We need the left side member of a tray for a 2.5-inch drive, 200,000 a year. Datum: the back plane of the tray's front, its centreline and the underside, in mm. The drive's side is 34.9 out, its underside 1.7 up, its M3 holes 15.6 and 92.2 back and 4.7 up; its connector end, 106.2 back, stays open. The bay's wall is 36.8 out. The front takes 2.2 screws at 31.6 out, 12.2 up, and 22 out, 4 up, and has a 2 peg at 31.6 out, 4 up. A 0.1 sheet lies between; its 2.8 wide fingers dip inward 2.6 to 9 back, at 4.3 and 11.3 up. A leaf spring, 3.8 x 0.2, lies outside with 2.1 holes 62 and 74 back, 4.8 up, passes inside at 58 and flexes outward from 26 to 50. Two 0.5 fibres run below the drive at 25.3 and 27.6 out, under 12 wide tape. The drive weighs 250 g.

With 1.9 mm between drive and bay, I choose 0.8 mm DC01 steel, stamped in a progressive die and zinc plated. The wall's outer face is 36.3 mm out. The remaining 0.5 mm takes the spring's 0.2 mm tail and its flattened studs.

Dimples 0.45 mm high reach in to the drive at its screw holes and are countersunk from outside, so the screw heads stay out of the bay's way. The bend is slotted below them.

The flange is 14 mm wide, enough for the tape over both fibres, and leaves 0.9 mm below the drive. At the front a tab from the wall and a foot from the flange lie side by side, each with one screw. Both are one thickness, with no lapped metal. A 2.1 mm hole fits the peg.

Two half-sheared studs, 0.4 mm proud, are peened over the spring, so it needs no rivets. Windows give the spring and the sheet's fingers their room.

The model, in CadQuery:

```python
"""Left rail."""

import math

import cadquery as cq

HEIGHT = 16.2
MID = HEIGHT / 2
EDGE_R = 0.4
RAIL_T, RAIL_R, TAB_R, RAIL_H = 0.8, 0.4, 0.8, 16.5
DRIVE_GAP, DIMPLE_H = 70.1, 0.45
RAIL_IN = DRIVE_GAP / 2 + DIMPLE_H
RAIL_OUT = RAIL_IN + RAIL_T
RAIL_END, RAIL_TIP_R, TIP_X, TIP_RISE = 104.3, 4, 98, 0.3
FLANGE_START, GUSSET_X = 3, 14
FLANGE_END, FLANGE_STEP = 105.8, 34
FLANGE_EDGE = 22.3
FLANGE_TIP_R = 0.5
DRIVE_SEAT_Z = 1.7  # the drive's underside: clear of flanges and film, and so high that the dimples miss the bend
DRIVE_HOLES_X, DRIVE_HOLE_Z = (15.6, 15.6 + 76.6), DRIVE_SEAT_Z + 3
DRIVE_HOLE_D, DIMPLE_D = 4, 4.9  # the dimple's cone takes an M3 x 3.5 drive screw with the head of ISO 7046; four are packed loose
RELIEF_L, RELIEF_Y, RELIEF_Z = 6.6, 34.9, RAIL_T + RAIL_R
UPPER_HOLE_Z, UPPER_HOLE_D = 13.8, 2.8
FINGER_WINDOW_X, FINGER_WINDOW_H = (2.6, 9), 3.4
MID_HOLES, MID_HOLE_D = [(4.4 + 3.1 * i, 7.8) for i in range(3)], 1.7
SMALL_HOLE_D, LOWEST_HOLE_Z = 1, 2.5  # the lower holes keep clear of bend and dimple
SMALL_HOLES = [(10.2, 13.7), (12.6, 13.5), (12.7, 10.3), (11.7, 5.8), (12.1, LOWEST_HOLE_Z), (10.3, LOWEST_HOLE_Z)]
SCREW_HOLE_D = 2.4
FOOT_HOLE_D = 2.6
LOW_Z, HIGH_Z, SCREW_EDGE = MID - 4.1, MID + 4.1, 2.2
TAB_SCREW_Y, FOOT_SCREW_Y = 31.6, 22
PEG_Y = 31.6
PEG_Z = LOW_Z
PEG_HOLE_D = 2.1
TAB_END, TAB_Z = PEG_Y - SCREW_EDGE, (RAIL_T + RAIL_R + 0.3, HEIGHT - 0.6)
LIP_L, LIP_H = 9, 2.3  # the foot's lip bears on the bezel when the rail is pressed inward
LEAF_T = 0.2
LEAF_Z = 4.8
LEAF_WINDOW_X, LEAF_SLOT_X, LEAF_WINDOW_H = (26, 50), (57, 58.8), 4.4
STAKES_X = (62, 74)
STAKE_D = 2
STAKE_H = 0.4
STAKE_HEAD_D = 2.7
JIG_HOLES_X, JIG_HOLE_D = (65.5, 70.5), 1.8
DOTS_X = [51.4 + 2.3 * i for i in range(3)] + [62 + 2.5 * i for i in range(6)]
DOTS_APART, DOT_D = 4.7, 0.8  # the lower row keeps a thickness from the bend
SHIELD_T = 0.1
SIDE_FINGERS_Z = (4.3, 11.3)
RAIL_WINDOWS = [(FINGER_WINDOW_X, z, FINGER_WINDOW_H) for z in SIDE_FINGERS_Z] + [(x, LEAF_Z, LEAF_WINDOW_H) for x in (LEAF_WINDOW_X, LEAF_SLOT_X)]
RAIL_HOLES = [(UPPER_HOLE_D, [(x, UPPER_HOLE_Z) for x in DRIVE_HOLES_X]), (MID_HOLE_D, MID_HOLES), (JIG_HOLE_D, [(x, LEAF_Z) for x in JIG_HOLES_X]),
              (SMALL_HOLE_D, SMALL_HOLES), (DOT_D, [(x, LEAF_Z + way * DOTS_APART / 2) for x in DOTS_X for way in (-1, 1)])]


def strip(plane, start, corner, end, radius):
    """The section of a bent strip: along u from start to the outer corner, then along v to end, with this inner radius."""
    cu, cv = corner
    u, v = math.copysign(1, start - cu), math.copysign(1, end - cv)
    outer = radius + RAIL_T
    mu, mv = cu + u * outer, cv + v * outer  # the bend's centre
    k = math.sqrt(0.5)
    return (
        plane.moveTo(start, cv)
        .lineTo(mu, cv)
        .threePointArc((mu - u * outer * k, mv - v * outer * k), (cu, mv))
        .lineTo(cu, end)
        .lineTo(cu + u * RAIL_T, end)
        .lineTo(cu + u * RAIL_T, mv)
        .threePointArc((mu - u * radius * k, mv - v * radius * k), (mu, cv + v * RAIL_T))
        .lineTo(start, cv + v * RAIL_T)
        .close()
    )


def side_plane(y):
    """Sketch in (x, z) at y; extrudes toward -y."""
    return cq.Workplane("XZ", origin=(0, y, 0))


def front_plane(x):
    """Sketch in (y, z) at x; extrudes toward +x."""
    return cq.Workplane("YZ", origin=(x, 0, 0))


bend_x, foot = SHIELD_T + RAIL_T + TAB_R, RAIL_T + RAIL_R
lip_y, foot_y = FOOT_SCREW_Y - LIP_L, FOOT_SCREW_Y + SCREW_EDGE

rail = (
    side_plane(RAIL_OUT)
    .polyline([(bend_x, TAB_Z[0]), (FLANGE_START, TAB_Z[0]), (FLANGE_START, foot), (RAIL_END, foot), (RAIL_END, RAIL_H + TIP_RISE),
               (TIP_X, RAIL_H + TIP_RISE), (TIP_X - 1, RAIL_H), (FLANGE_START + 1, RAIL_H), (FLANGE_START, TAB_Z[1]), (bend_x, TAB_Z[1])])
    .close()
    .extrude(RAIL_T)
    .edges("|Y").edges(">X").edges(">Z").fillet(RAIL_TIP_R)
)
for (x0, x1), z, h in RAIL_WINDOWS:
    window = side_plane(RAIL_OUT).center((x0 + x1) / 2, z).rect(x1 - x0, h).extrude(RAIL_T)
    rail = rail.cut(window.edges("|Y").fillet(EDGE_R))
for d, places in RAIL_HOLES:
    rail = rail.cut(side_plane(RAIL_OUT).pushPoints(places).circle(d / 2).extrude(RAIL_T))

# flange under the drive, slotted below the screws
rail = rail.union(
    strip(front_plane(FLANGE_START), FLANGE_STEP, (RAIL_OUT, 0), foot + RAIL_T / 2, RAIL_R).extrude(RAIL_END - FLANGE_START)
)
flange = (
    cq.Workplane("XY")
    .polyline([(FLANGE_START, FLANGE_STEP), (FLANGE_START, lip_y), (GUSSET_X, FLANGE_EDGE),
               (FLANGE_END, FLANGE_EDGE), (FLANGE_END, FLANGE_STEP)])
    .close()
    .extrude(RAIL_T)
    .edges("|Z").edges(">X").edges("<Y").fillet(FLANGE_TIP_R)
)
rail = rail.union(flange)
rail = rail.cut(
    cq.Workplane("XY")
    .pushPoints([(x, (RELIEF_Y + RAIL_OUT) / 2) for x in DRIVE_HOLES_X])
    .rect(RELIEF_L, RAIL_OUT - RELIEF_Y)
    .extrude(RELIEF_Z)
)

# the wall's tab and the flange's foot lie side by side on the shield
rail = rail.union(
    strip(cq.Workplane("XY", origin=(0, 0, TAB_Z[0])), bend_x + 0.5, (SHIELD_T, RAIL_OUT), TAB_END, TAB_R).extrude(TAB_Z[1] - TAB_Z[0])
)
rail = rail.union(strip(side_plane(foot_y), FLANGE_START, (SHIELD_T, 0), LIP_H, RAIL_R).extrude(foot_y - lip_y))
rail = rail.union(
    front_plane(SHIELD_T)
    .polyline([(lip_y, foot), (lip_y, LIP_H), (FOOT_SCREW_Y - SCREW_EDGE, LIP_H), (FOOT_SCREW_Y - SCREW_EDGE, LOW_Z + SCREW_EDGE),
               (foot_y, LOW_Z + SCREW_EDGE), (foot_y, foot)])
    .close()
    .extrude(RAIL_T)
)
for d, y, z in ((SCREW_HOLE_D, TAB_SCREW_Y, HIGH_Z), (FOOT_HOLE_D, FOOT_SCREW_Y, LOW_Z), (PEG_HOLE_D, PEG_Y, PEG_Z)):
    rail = rail.cut(front_plane(0).center(y, z).circle(d / 2).extrude(1))

# countersunk dimples: they bear on the drive's sides
for x in DRIVE_HOLES_X:
    dimple = cq.Solid.makeCone(DIMPLE_D / 2 + DIMPLE_H, DIMPLE_D / 2, DIMPLE_H,
                               cq.Vector(x, RAIL_IN, DRIVE_HOLE_Z), cq.Vector(0, -1, 0))
    rail = rail.union(cq.Workplane(obj=dimple))
rail = (
    rail.copyWorkplane(cq.Workplane("ZX", origin=(0, RAIL_OUT, 0)))
    .pushPoints([(DRIVE_HOLE_Z, x) for x in DRIVE_HOLES_X])
    .cskHole(DRIVE_HOLE_D, DIMPLE_D + 2 * DIMPLE_H, 90, depth=RAIL_T + DIMPLE_H)
)

# half-sheared studs, drawn as peened over the spring; as stamped they are plain, STAKE_D across and STAKE_H proud
studs = [(x, LEAF_Z) for x in STAKES_X]
rail = rail.cut(side_plane(RAIL_IN).pushPoints(studs).circle(STAKE_D / 2).extrude(-STAKE_H))
rail = rail.union(side_plane(RAIL_OUT).pushPoints(studs).circle(STAKE_D / 2).extrude(-LEAF_T))
rail = rail.union(
    side_plane(RAIL_OUT + LEAF_T)
    .pushPoints(studs)
    .circle(STAKE_HEAD_D / 2)
    .extrude(-(STAKE_H - LEAF_T) * (STAKE_D / STAKE_HEAD_D) ** 2)
)

result = rail
```
